The pinion that drives a servo's output gear carries the highest tooth load in the box, and 200,000 are needed a year. It is fixed in a hardened steel wheel, 2 mm thick with a 4.5 mm bore, and the two turn together on a fixed 2.005 mm hardened pin, in grease, at up to 190 rpm. Distances run down from the wheel's lower face. The output gear (41 teeth, module 0.4, 20 degrees, shift -0.3) stands 11 mm away, with teeth from 0.5 to 4 mm, and takes 1.18 N m at stall; the ratio is 41:14. The pinion's lower end rests on another gear at 3.9 mm. The unit is lowered onto the pin from above, lower end first. The axes stand in a moulded housing and vary by about 0.1 mm.

The output's 1.18 N m gives 1,180 / 8.2 = 144 N at the teeth. Over the 3.4 mm that mesh this is about 350 MPa at the root, too much for brass. Case-hardened 16MnCr5 gives hard flanks over a tough core.

There are 14 teeth, 3.9 mm long, which fill the height down to the gear below. A profile shift of +0.3 strengthens the roots, and 1.4 mm of steel remains between them and the bore. The teeth are cut 0.045 mm thin so that they run free when the axes come out close.

The stub is 4.53 mm across and 2 mm long, ground to be 0.03 mm tight in the wheel. It is smaller than the 4.84 mm root circle, so the hob can run past the teeth.

The 2.03 mm bore turns freely on the pin. Its 0.3 mm lead-in is at the toothed end, which meets the pin first.

The model, in FreeCAD:

```python
"""Third pinion, drawn upside down: z = 0 is the wheel's lower face, +Z runs down toward the gear below, and the stub lies at negative z."""

from math import acos, cos, pi, radians, sin, tan

import FreeCAD as App
import Part
from FreeCAD import Vector

lead_in = 0.3
pressure_angle = 20
wide_backlash = 0.045  # one hobbed gear of each mesh is cut thinner, to run free on the centres of a moulded case
pinion_3_teeth = (0.4, 14, 0.3, wide_backlash)


def tip_d(teeth):
    module, count, shift, _ = teeth
    return module * (count + 2 + 2 * shift)


pin_bore_d = 2.03
press = 0.03
stub_3_d = 4.5
stub_chamfer = 0.1
bore_chamfer = 0.15
stub_relief_d, stub_relief_l = 2.1, 1.3  # a wider bore inside the stub, not used on this pinion
wheel_3_t = 2
pinion_3_l = 3.9
Z_AXIS = Vector(0, 0, 1)


def polar(radius, angle):
    return Vector(radius * cos(angle), radius * sin(angle), 0)


def tooth_outline(teeth):
    """Involute spur teeth, the first on +X."""
    module, count, shift, thinning = teeth
    pressure = radians(pressure_angle)
    pitch_r = module * count / 2
    base_r, tip_r, root_r = pitch_r * cos(pressure), tip_d(teeth) / 2, pitch_r + module * (shift - 1.25)
    thickness = module * (pi / 2 + 2 * shift * tan(pressure)) - thinning

    def half_angle(r):
        roll = acos(min(base_r / r, 1))
        return thickness / (2 * pitch_r) + tan(pressure) - pressure - tan(roll) + roll

    start_r = base_r if base_r > root_r + 0.1 else root_r
    flank = [(r, half_angle(r)) for r in (start_r, (start_r + tip_r) / 2, tip_r)]
    foot, land, step = flank[0][1], flank[-1][1], 2 * pi / count
    tooth = [
        Part.Arc(*[polar(r, -a) for r, a in flank]).toShape(),
        Part.Arc(polar(tip_r, -land), polar(tip_r, 0), polar(tip_r, land)).toShape(),
        Part.Arc(*[polar(r, a) for r, a in reversed(flank)]).toShape(),
    ]
    root = Part.Arc(polar(root_r, foot), polar(root_r, step / 2), polar(root_r, step - foot)).toShape()
    if start_r > root_r:
        tooth += [
            Part.LineSegment(polar(start_r, foot), polar(root_r, foot)).toShape(),
            root,
            Part.LineSegment(polar(root_r, step - foot), polar(start_r, step - foot)).toShape(),
        ]
    else:
        tooth.append(root)
    edges = [edge.rotated(Vector(0, 0, 0), Z_AXIS, 360 * k / count) for k in range(count) for edge in tooth]
    return Part.Face(Part.Wire(edges))


def turned(points):
    """A half section of (radius, height) points, to revolve about Z."""
    corners = [Vector(r, 0, z) for r, z in points]
    return Part.Face(Part.makePolygon(corners + corners[:1]))


def seat_section(d, mouth_z, end_z, mouth=lead_in):
    """Half section of a bore with a lead-in at its mouth."""
    inward = mouth if end_z > mouth_z else -mouth
    return turned([(0, mouth_z), (d / 2 + mouth, mouth_z), (d / 2, mouth_z + inward), (d / 2, end_z), (0, end_z)])


teeth = pinion_3_teeth
face = pinion_3_l
seat_d = stub_3_d
seat_l = wheel_3_t
stub_down = False
relieved = False
tight = press

pinion = Part.makeCylinder((seat_d + tight) / 2, seat_l, Vector(0, 0, -seat_l))
pinion = pinion.makeChamfer(stub_chamfer, [e for e in pinion.Edges if e.CenterOfMass.z < -seat_l + 0.01])
pinion = pinion.fuse(tooth_outline(teeth).extrude(Vector(0, 0, face))).removeSplitter()
bore = seat_section(pin_bore_d, -seat_l, face, bore_chamfer) if stub_down else seat_section(pin_bore_d, face, -seat_l)
pinion = pinion.cut(bore.revolve(Vector(0, 0, 0), Z_AXIS, 360))
if relieved:
    pinion = pinion.cut(Part.makeCylinder(stub_relief_d / 2, stub_relief_l, Vector(0, 0, -seat_l)))

result = pinion
Part.show(result)
```
